- The arm that a servo turns: it converts shaft torque into pull on a control link.
- Datum: underside of the arm's hub on the shaft axis. The shaft's standard spline rises from 0 to 4 mm: 25 vee teeth, 5.9 over tips and 5.3 at roots, with a 0.8 chamfer at the top and an M3 thread in its end.
- Links: M3 ball studs at 20 and 24 mm from the axis.
- Below it: a 9 mm collar at -0.4, a 13 mm boss at -0.8 and the case's roof at -2.1.
- Load: 2.16 N m at stall, either way, which is 108 N at the nearer stud.
- The user sets the angle and removes the arm with small hex keys. No slack on the shaft is allowed.
- Outdoors, wet. 200,000 a year.

An arm that slides on needs clearance, and the brief allows no slack, so the hub has to close after fitting. I cut a 0.8 mm slit through the hub, ending in a 3.2 relief hole where the arm begins. Two M2 screws, one from each side and 4.9 mm either side of the axis, draw the jaws together. The spline is cut with 0.03 clearance a side; clamping removes it.

Material is aluminium 6061-T6, milled from flat bar, broached, drilled, tapped, slit and anodised against the wet.

The hub is 15.2 across and 6 high. The broached teeth stop at 3.5 in a 4 mm deep bore, which leaves chip room under the floor. The floor has a 3.2 hole, so an M3 centre screw can be added.

The arm is 3.8 thick. A pad under the tip adds 1.7, which gives the studs 5.3 mm of thread below the countersink. Twenty-five teeth let the user set the arm in 14.4° steps.

CAD program (CadQuery, mm):

```python
"""Horn. The arm lies along +x; z = 0 is the hub's underside."""

from math import cos, degrees, radians, sin
import cadquery as cq

SCREW_CLEAR = 2.2
MOUTH = 0.2
SPLINE_TEETH, SPLINE_D, SPLINE_ROOT, SPLINE_FLAT, SPLINE_L = 25, 5.9, 5.3, 0.09, 4  # standard 25T servo spline with vee teeth, tapped M3
HORN_T = 6
HORN_D, ARM_W, ARM_T, NECK_R, HORN_CHAMFER = 15.2, 7.2, 3.8, 8, 0.4
LINK_X, LINK_THREAD, PAD_W, PAD_H = (20, 24), 3, 5.6, 1.7
SLIT_W, RELIEF_X, RELIEF_HOLE, CENTRE_HOLE, RECESS_D, RECESS_H = 0.8, 8.7, 3.2, 3.2, 8.4, 1
HORN_PLAY, HORN_PILOT, HORN_MOUTH, HORN_TEETH_L = 0.03, 5.35, 6.1, 3.5  # the clamp takes up the play; the teeth end short of the floor
CLAMP_X = 4.9
CLAMP_Z = 2
CLAMP_SEAT = 2.8
CLAMP_THREAD = 2
NOTCH_X = 2
NOTCH_H = 4
NOTCH_W = 6.5
NOTCH_R = 1.1


def polar(r, angle):
    return r * cos(radians(angle)), r * sin(radians(angle))


def spline_outline(play=0):
    """Vee teeth with a flat at tip and root, one of them centred on +x."""
    pitch, tip_r, root_r = 360 / SPLINE_TEETH, SPLINE_D / 2 + play, SPLINE_ROOT / 2 + play
    tip, root = degrees(SPLINE_FLAT / SPLINE_D), pitch / 2 - degrees(SPLINE_FLAT / SPLINE_ROOT)
    tooth = (root_r, -root), (tip_r, -tip), (tip_r, tip), (root_r, root)
    points = [polar(r, k * pitch + angle) for k in range(SPLINE_TEETH) for r, angle in tooth]
    return cq.Workplane("XY").polyline(points).close()


def notches():
    """The seats of both clamp screws."""
    notch = (
        cq.Workplane("XY")
        .box(NOTCH_W, NOTCH_W, NOTCH_H, centered=False)
        .edges("|Z")
        .fillet(NOTCH_R)
        .translate((-NOTCH_X - NOTCH_W, CLAMP_SEAT, 0))
    )
    return notch.union(notch.rotate((0, 0, 0), (0, 0, 1), 180))


under_arm = HORN_T - ARM_T
arm = (
    cq.Workplane("XY", origin=(LINK_X[1] / 2, 0, under_arm))
    .slot2D(LINK_X[1] + ARM_W, ARM_W)
    .extrude(ARM_T)
)
hub = cq.Workplane("XY").circle(HORN_D / 2).extrude(under_arm)
pad = (
    cq.Workplane("XY", origin=(sum(LINK_X) / 2, 0, under_arm))
    .slot2D(LINK_X[1] - LINK_X[0] + PAD_W, PAD_W)
    .extrude(-PAD_H)
)
horn = (
    cq.Workplane("XY", origin=(0, 0, under_arm))
    .circle(HORN_D / 2)
    .extrude(ARM_T)
    .union(arm)
    .edges("|Z")
    .edges(cq.selectors.BoxSelector((0, -HORN_D / 2, 0), (HORN_D / 2, HORN_D / 2, HORN_T)))
    .fillet(NECK_R)
    .union(hub)
    .union(pad)
)
horn = (
    horn.faces(">Z")
    .workplane(origin=(0, 0, 0))
    .cboreHole(CENTRE_HOLE, RECESS_D, RECESS_H)
    .faces(">Z")
    .edges()
    .chamfer(HORN_CHAMFER)
)
horn = (
    horn.faces(">Z")
    .workplane(offset=-RECESS_H, origin=(0, 0, 0))
    .cskHole(CENTRE_HOLE, CENTRE_HOLE + 2 * MOUTH, 90)
)
horn = (
    horn.cut(cq.Workplane("XY").circle(HORN_PILOT / 2).extrude(SPLINE_L))
    .cut(cq.Workplane(obj=cq.Solid.makeCone(HORN_MOUTH / 2, 0, HORN_MOUTH / 2)))
    .cut(spline_outline(HORN_PLAY).extrude(HORN_TEETH_L))
)
horn = (
    horn.faces(">Z")
    .workplane(origin=(0, 0, 0))
    .pushPoints([(x, 0) for x in LINK_X])
    .cskHole(LINK_THREAD, LINK_THREAD + 2 * 0.2, 90)
)
horn = (
    horn.cut(cq.Workplane("XY").center(RELIEF_X, 0).circle(RELIEF_HOLE / 2).extrude(HORN_T))
    .cut(cq.Workplane("XY").center(RELIEF_X - HORN_D, 0).rect(2 * HORN_D, SLIT_W).extrude(HORN_T))
    .cut(notches())
)
for side in (-1, 1):  # each clamp screw passes one jaw and threads into the other
    screw = cq.Workplane("XZ", origin=(-side * CLAMP_X, 0, CLAMP_Z))
    horn = horn.cut(screw.circle(SCREW_CLEAR / 2).extrude(-side * CLAMP_SEAT))
    screw = cq.Workplane("XZ", origin=(-side * CLAMP_X, 0, CLAMP_Z))
    horn = horn.cut(screw.circle(CLAMP_THREAD / 2).extrude(side * HORN_D / 2))

result = horn
```
